This piece throws the ball in a desk basketball game. A finger presses its free end down and slips off.

Datum: the mouth of the slot that holds it, lower lip; x along the slot's slope, toward the player.

- The slot is 2.5 mm high, 18.5 mm deep and 40 mm wide, in a block of that width. It rises 5 degrees toward the player.
- A level base lies 15 mm below the mouth and reaches 175 mm in front of it. It may serve as a stop.
- Ball: 25 mm, about 5 g. It must rest securely, about 154 mm from the mouth.
- A 2 mm cotton cord ties the ball to this piece, with a 5 mm knot underneath. It should not be whipped about.
- Finger travel 20 to 40 mm, force at most 15 N.
- 10,000 shots indoors, by children.
- 3,000 a year.

A plain cantilever does the whole job: straight-grained beech, 192 x 40 x 2.3 mm, with 15 mm glued in the slot and 177 mm free. The thickness leaves 0.2 mm in the slot for glue.

The 5 degree rise puts the tip 30 mm above the base, which ends the stroke. At 14 GPa the tip stiffness is 0.31 N/mm, so full travel takes 9.3 N and bends the root to 47 MPa, under half of beech's strength.

The ball sits in an 18 mm through hole, chamfered to 20 mm, with 13 mm of strip beyond it for the finger. The tip's corners are R10.

The cord hole is 2.5 mm, only 6.5 mm from the mouth, where the strip hardly moves. It costs little width: the average stress there is 48 MPa.

The blank is sawn from a slat sanded to thickness, since 0.1 mm changes the stiffness by 14 percent. Holes and tip are routed in one flat set-up; then it is tumbled and varnished, except for the 15 mm that goes into the slot, where the glue needs bare wood.

The part in CadQuery (millimetres):

```python
"""Strip."""

import cadquery as cq

BLOCK_W = 40
STRIP_L, STRIP_T, STRIP_R, STRIP_GRIP = 192, 2.3, 10, 15
SEAT_RIM_D, SEAT_FROM_TIP = 20, 23
SEAT_D = 18                                # through hole under the ball
CORD_HOLE_D = 2.5
CORD_HOLE_X = 6.5
FREE_L = STRIP_L - STRIP_GRIP
SEAT = (FREE_L - SEAT_FROM_TIP, 0)                      # on the strip
CORD_HOLE = (CORD_HOLE_X, 0)

strip = (
    cq.Workplane("XY", origin=(-STRIP_GRIP, 0, 0))
    .box(STRIP_L, BLOCK_W, STRIP_T, centered=(False, True, False))
    .edges("|Z and >X")
    .fillet(STRIP_R)
    .faces(">Z")
    .workplane(origin=(0, 0, STRIP_T))
    .pushPoints([SEAT])
    .cskHole(SEAT_D, SEAT_RIM_D, 90)
    .pushPoints([CORD_HOLE])
    .hole(CORD_HOLE_D)
)

result = strip
```
